An electric flask heater has a bowl-shaped winding whose back, at up to 550 °C, needs insulating and steadying all round; this part serves its lower zone. Measured from the top of the flat layer that it rests on, Ø116, the next layer begins at 12 mm, and the winding's back is a sphere of R50 centred 48.6 mm up on the axis. Two heater leads, one of them the earth, pass down 51 mm from the axis; close by them runs the 1.2 mm capillary of a thermal cut-out, whose 3 mm bulb is threaded up the same way at assembly. Beside this part steel brackets come in to a radius of 91 mm; spills must be able to soak through, and 8,000 are made a year.

Aluminium silicate blanket, good to 1000 °C, stands the winding's heat, is porous and yields to its shape. In 12 mm sheet it fills the height exactly, and a steel-rule die cuts it flat, with no need to mould a bowl.

- **Bore, Ø60:** at the ring's top face the winding's back has a radius of √(50² − 36.6²) = 34 mm. The bore's upper edge is therefore pressed back by 2.7 mm, measured square to the winding, and bears on it without a gap.
- **Outside, Ø152:** 46 mm of blanket from bore to edge, and 15 mm of air left to the brackets.
- **Slot:** 14 mm wide, from the bore out to 58 mm from the axis. The two leads at 51 mm and the capillary drop through it with room to spare, and the 3 mm bulb passes up it.

The part in build123d (millimetres):

```python
"""Bottom insulation ring."""

from build123d import *

BLANKET = 12
PACK_R = 76
RING_BORES = {"Bottom insulation ring": 60, "Lower insulation ring": 80, "Middle insulation ring": 92, "Upper insulation ring": 106}
LEAD_WAY, LEAD_X = 14, (10, 51)


def blanket(r, slots, holes=()):
    """One layer of aluminium silicate blanket: its slots (from x, to x) and holes (x, d) make room for the nest and its leads."""
    with BuildPart() as layer:
        with BuildSketch():
            Circle(r)
            for x0, x1 in slots:
                SlotCenterPoint(((x0 + x1) / 2, 0), (x1, 0), LEAD_WAY, mode=Mode.SUBTRACT)
            for x, d in holes:
                with Locations((x, 0)):
                    Circle(d / 2, mode=Mode.SUBTRACT)
        extrude(amount=BLANKET)
    return layer.part


name = "Bottom insulation ring"

# A ring that is narrower than the element's last turn is slotted for its leads
bore = RING_BORES[name]

result = blanket(PACK_R, [(0, LEAD_X[1])] if bore / 2 < LEAD_X[1] else [], [(0, bore)])
```
